Coolant at -10 °C stands in a plastic tank whose top must not sweat in a 30 °C room at 50 % humidity. The lagging round the tank's sides leaves a space of 176 x 316 mm with 12 mm corner radii above it; a filler flange of 78 mm diameter sits at the centre, and the cabinet's cover is 26 mm above the tank. A soft sealing collar, 120 mm inside and 140 mm outside, is squeezed between this part and the cover round the filler, and needs at least 15 mm of that height; 2,000 sets are built yearly.

The part is a flat sheet of closed-cell foam that fills the space inside the side lagging: 176 x 316 mm with 12 mm corners. Any gap at the edge would be a cold line where water collects.

Its thickness is 6 mm. With coolant at -10 °C the outer skin is estimated at about 19 °C, only just above the dew point of 18.4 °C; this has to be tested. It leaves 20 mm for the collar.

A single 78 mm hole fits round the filler flange. The collar's inner edge lies 21 mm outside that hole, so it presses on unbroken foam, and spilled coolant stays inside the ring. A steel-rule die cuts hole and outline together, and glue joins the edge to the side lagging.

CAD program (OpenSCAD, mm):

```openscad
// Top insulation.

$fn = 96;

TRAY_W = 188;
FOAM_T = 6;
TANK_W = TRAY_W - 2 * FOAM_T;
TANK_L = 316;
TANK_R = 12;
NECK_FLANGE = 78;

eps = 0.01;

module pad(width, length, z0, z1, r = 0) {
    translate([0, 0, z0])
        linear_extrude(z1 - z0)
            offset(r = r)
                square([width - 2 * r, length - 2 * r], center = true);
}

difference() {
    pad(TANK_W, TANK_L, 0, FOAM_T, TANK_R);
    translate([0, 0, -eps])
        cylinder(h = FOAM_T + 2 * eps, d = NECK_FLANGE);
}
```
